On a small motor's shaft, a pair of disc springs loads a slip clutch, and this part is the fixed seat behind them. The 2 mm shaft steps down to 1.6 mm, and the seat bears on that shoulder. Each disc is 4.75 mm outside, 2.36 mm inside and 0.25 mm thick. The near disc must stay centred from free to flat, while the far one is centred from its other side by a spigot 0.25 mm high. The springs push with 70 N in use and 115 N when flat. All this turns at up to 11,500 rpm in a 6 mm bore, in grease. We need 96 a year.

The load passes through a narrow ring, between the part's bore and the shaft's 2 mm shoulder. With a 1.65 mm bore that ring is 1.0 mm², so flat springs press with 115 MPa. Stainless 303 takes this and turns cleanly at such a size.

The flange is 4.6 mm across, which backs nearly the whole disc and clears the 6 mm bore. It is 0.5 mm thick.

A 2.3 mm spigot centres the disc with 0.06 mm of play. Its height equals one disc's thickness, 0.25 mm: it still guides a flat disc, and a taller one would strike the opposite spigot.

The part is drilled, turned spigot first and parted off.

CAD program (FreeCAD, mm):

```python
"""Spring retainer."""

import FreeCAD as App
import Part
from FreeCAD import Vector

STEP_BORE = 1.65
RETAINER_D, RETAINER_T = 4.6, 0.5
DISC_SPRING = (4.75, 2.36, 0.25)
DISC_SPIGOT = (2.3, DISC_SPRING[2])
RETAINER_OUTSIDE = [(DISC_SPIGOT[0] / 2, -DISC_SPIGOT[1]), (DISC_SPIGOT[0] / 2, 0), (RETAINER_D / 2, 0), (RETAINER_D / 2, RETAINER_T)]
outline = [*RETAINER_OUTSIDE, (STEP_BORE / 2, RETAINER_T), (STEP_BORE / 2, -DISC_SPIGOT[1])]

points = [Vector(r, 0, z) for r, z in outline]
profile = Part.Face(Part.makePolygon(points + points[:1]))
part = profile.revolve(Vector(0, 0, 0), Vector(0, 0, 1), 360)

result = part
Part.show(result)
```
